Design the plate that carries the maker's name on the front of a bench-top heat sealer. We build 300 machines a year, with one plate each.

- It lies on a flat, painted steel guard, 57 mm high and 1.5 mm thick. Ventilation slots start 54 mm to the left and right of the guard's middle and must stay open.
- The guard's middle screw, an M5 x 8 with a 9.5 mm button head, sits on the centre line, 12.5 mm below the guard's top edge. It goes on into a beam behind the guard, where it needs at least 5 mm of thread.
- Leave a plain area of at least 70 x 35 mm for the name, clear of the screw head.
- The guard moves up and down with the head, may reach 65 °C, and is wiped daily with alcohol. Hands work just below it, so no sharp corners.

A screw already stands where the plate goes, so the plate shares it and needs no other screw or glue. Only the screw's grip keeps it from turning.

That screw limits the thickness: 8 - 1.5 - 5 leaves at most 1.5 mm. Aluminium sheet of 0.76 mm leaves 5.7 mm of thread in the beam. It is laser cut, tumbled to take off the burrs, and left bare, so there is no paint for the daily alcohol to attack.

The plate is 80 x 56 mm. On the 57 mm guard that leaves an even 0.5 mm above and below, and 14 mm to the slots on each side. The 5.5 mm hole lies 12 mm below the plate's top edge, which leaves 39 mm of plain height under the screw head for the name. Corners of 4.5 mm radius have no point to catch a hand or a cloth.

CAD program (FreeCAD, mm):

```python
"""Name plate. The origin is its screw hole."""

import FreeCAD as App
import Part
from FreeCAD import Vector

CLEAR = {3: 3.4, 4: 4.5, 5: 5.5, 6: 6.6, 8: 9, 10: 11}
GUARD_SCREW_DOWN = 12.5
GUARD_H = 57
NAME_PLATE, NAME_PLATE_T = (80, 56, 4.5), 0.76

width, height, radius = NAME_PLATE
middle = GUARD_SCREW_DOWN - GUARD_H / 2

plate = Part.makeBox(width, height, NAME_PLATE_T, Vector(-width / 2, middle - height / 2, 0))
corners = [e for e in plate.Edges if abs(e.CenterOfMass.z - NAME_PLATE_T / 2) < 1e-6]
plate = plate.makeFillet(radius, corners)
plate = plate.cut(Part.makeCylinder(CLEAR[5] / 2, NAME_PLATE_T))

result = plate
Part.show(result)
```
